Design the rail that is both frame and guide of a small linear stage, 150 mm long between its two end housings; 5,000 are needed a year for dry indoor machines. Heights are from its underside: four M5 cap screws on 100 x 30 mm hold it to the machine bed from above, and two rows of 4 mm balls, 43 mm apart and 18.5 mm up, load it from 22 to 132 mm along its length with 200 N and a pitching moment of 54 N m. The carriage between the rows is 42 mm wide with its underside 7.5 mm up, and rubber lips wipe the rail's top at 23 mm. Each housing takes four M4 screws, 26 mm either side of centre at 4 and 16 mm up, and two 3 mm dowels, 19 mm either side at 3.5 mm; a sensor rail takes two M2.5 screws a side, 100 mm apart and 15 mm up.

The balls need hard grooves and the ends need tough threads, so I take C45: forged as a channel, milled, and induction hardened only along the raceways. The grooves are then form-ground and lapped to the arch, since hardening warps them by far more than the 0.002 mm of play at each flank. The last 13 mm at each end stay soft beside the M4 threads, where no loaded ball runs.

The channel is 44 mm wide with a 6.5 mm floor, which leaves 1 mm beside and under the carriage. The M5 heads, 5 mm high, sink 4.5 mm, so they pass 0.5 mm below the carriage and keep 2 mm of floor under them.

Each groove is a gothic arch of radius 0.53 x 4 = 2.12 mm that touches the ball at 45°, so the two rows together take load in every direction across the rail. About 6.2 mm of wall stands behind it. The groove's edges are eased, and its ends open in 5 mm countersinks that lead the balls in. The rail is 60 mm wide, with chamfered top edges and a shallow band along each side.

CAD program (build123d, mm):

```python
"""Rail."""

import math
from build123d import *

LEAD_IN = 0.3
PITCH = {2.5: 0.45, 3: 0.5, 4: 0.7, 5: 0.8}  # ISO 261 coarse
CLEARANCE = {2.2: 2.7, 2.5: 2.9, 3: 3.4, 4: 4.5, 5: 5.5}  # from M2.5, ISO 273 medium
RAIL_L, RAIL_W, RAIL_H = 150, 60, 23
CHANNEL_W, FLOOR_T, CHANNEL_R = 44, 6.5, 1.5
RAIL_CHAMFER = 2.5
BAND_Z, BAND_DEPTH = (7.5, 18.5), 0.3
RAIL_HOLE_X = (25, 125)
BASE_HOLE_Y, BASE_CBORE_D, BASE_CBORE_DEPTH = 15, 9.5, 4.5  # for ISO 4762 M5
SENSOR_HOLE_Z, SENSOR_THREAD = 15, 3
RAIL_SCREW_Y, RAIL_SCREW_Z, RAIL_THREAD = 26, (4, 16), 10.5
RAIL_SCREWS = [(s * RAIL_SCREW_Y, z) for s in (-1, 1) for z in RAIL_SCREW_Z]
DOWELS = [(s * 19, 3.5) for s in (-1, 1)]  # they hold each housing in place for its screws
DOWEL_D, DOWEL_L, DOWEL_PROUD = 3, 10, 4  # ISO 2338 m6
DOWEL_PRESS = (DOWEL_D - 0.02, DOWEL_L - DOWEL_PROUD)  # reamed size, and how deep the dowel sits in the rail
DOWEL_DRILL, CHIP_ROOM = 2.8, 1
CONFORMITY = 0.53  # arc radius over ball diameter
BALL_PLAY = 0.002  # at each flank; it is set by grading the balls to the gauged grooves
GUIDE_BALL = 4
RACE_Y, RACE_Z = 21.5, 18.5
RACE_EASE, RACE_MOUTH_D = 0.6, 5  # the rail's grooves have broken edges, and a lead-in at each end
BELOW = (Align.CENTER, Align.CENTER, Align.MAX)


def polar(radius, angle, centre=(0, 0)):
    return centre[0] + radius * math.cos(math.radians(angle)), centre[1] + radius * math.sin(math.radians(angle))


RACES = [(s * RACE_Y, RACE_Z) for s in (-1, 1)]


def across(x):
    """The plane square to the rail's length at x; its coordinates are y and z."""
    return Plane.YZ.offset(x)


def both_sides(half):
    """A closed outline from its +y half, listed upward."""
    return [*half, *((-y, z) for y, z in reversed(half))]


def drilled_depth(size, thread):
    """The depth of the tap drill's full diameter under a thread of that length."""
    return thread + 2 * PITCH[size]


def blind_hole(d, depth, drill_d, drill_depth, lead_in):
    """A hole down from z = 0: its chamfered mouth, its finished length, then the drill's own length and point."""
    mouth = [(d / 2, -lead_in), (d / 2 + lead_in, 0)] if lead_in else [(d / 2, 0)]
    with BuildPart(mode=Mode.PRIVATE) as hole:
        with BuildSketch(Plane.XZ):
            Polygon((0, 0), (0, -drill_depth - drill_d / 2 * math.tan(math.radians(20))), (drill_d / 2, -drill_depth), (drill_d / 2, -depth),
                    (d / 2, -depth), *mouth, align=None)
        revolve(axis=Axis.Z)
    return hole.part


def tapped_hole(size, thread, lead_in=0):
    return blind_hole(size, thread, size - PITCH[size], drilled_depth(size, thread), lead_in)


def dowel_hole(d, depth, reamed_past=0):
    return blind_hole(d, depth + reamed_past, DOWEL_DRILL, depth + CHIP_ROOM, LEAD_IN)


def facing(way, points):
    """Places at these points, with z pointing that way."""
    return [Plane(origin=point, z_dir=way).location for point in points]


def gothic_arcs(ball):
    """The radius of a gothic groove's two arcs, and their centres' offset each way from the ball's: contact at 45 degrees."""
    radius = CONFORMITY * ball
    return radius, (radius - ball / 2 - BALL_PLAY) / math.sqrt(2)


def gothic_half_width(ball, depth):
    radius, offset = gothic_arcs(ball)
    return math.sqrt(radius**2 - (depth + offset) ** 2) - offset


def gothic_groove(ball, ease=0):
    """A groove's section round a ball at the origin, its apex on +x. From the depth ease outward its edges open at 45 degrees."""
    foot = gothic_half_width(ball, ease)
    flank = [(ease, foot), (0, foot + ease)] if ease else [(0, foot)]
    with BuildSketch(mode=Mode.PRIVATE) as groove:
        with BuildLine():
            for side in (-1, 1):
                ThreePointArc((gothic_half_width(ball, 0), 0), polar(ball / 2 + BALL_PLAY, side * 45), (ease, side * foot))
            Polyline(*flank, *((x, -y) for x, y in reversed(flank)))
        make_face()
    return groove.face()


groove, end_hole, side_hole = gothic_groove(GUIDE_BALL, RACE_EASE), tapped_hole(4, RAIL_THREAD), tapped_hole(2.5, SENSOR_THREAD, LEAD_IN)
pin_hole = dowel_hole(*DOWEL_PRESS, reamed_past=0.9 * CHIP_ROOM)
half = RAIL_W / 2
with BuildPart() as rail:
    with BuildSketch(across(0)) as section:
        Polygon(*both_sides([(half, 0), (half, BAND_Z[0]), (half - BAND_DEPTH, BAND_Z[0]), (half - BAND_DEPTH, BAND_Z[1]), (half, BAND_Z[1]),
                             (half, RAIL_H - RAIL_CHAMFER), (half - RAIL_CHAMFER, RAIL_H), (CHANNEL_W / 2, RAIL_H), (CHANNEL_W / 2, FLOOR_T)]), align=None)
        fillet(section.vertices().filter_by_position(Axis.Y, FLOOR_T, FLOOR_T), CHANNEL_R)
        with Locations((0, RACE_Z)), PolarLocations(RACE_Y, 2):
            add(groove, mode=Mode.SUBTRACT)
    extrude(amount=RAIL_L)
    with Locations(*[(x, s * BASE_HOLE_Y, FLOOR_T) for x in RAIL_HOLE_X for s in (-1, 1)]):
        CounterBoreHole(CLEARANCE[5] / 2, BASE_CBORE_D / 2, BASE_CBORE_DEPTH)
    for x, way in ((0, -1), (RAIL_L, 1)):
        with Locations(*facing((way, 0, 0), [(x, *p) for p in RAIL_SCREWS])):
            add(end_hole, mode=Mode.SUBTRACT)
        with Locations(*facing((way, 0, 0), [(x, *p) for p in DOWELS])):
            add(pin_hole, mode=Mode.SUBTRACT)
        with Locations(*facing((way, 0, 0), [(x, *p) for p in RACES])):
            Cone(0, RACE_MOUTH_D / 2, RACE_MOUTH_D / 2, align=BELOW, mode=Mode.SUBTRACT)
    for side in (-1, 1):
        with Locations(*facing((0, side, 0), [(x, side * (half - BAND_DEPTH), SENSOR_HOLE_Z) for x in RAIL_HOLE_X])):
            add(side_hole, mode=Mode.SUBTRACT)

result = rail.part
```
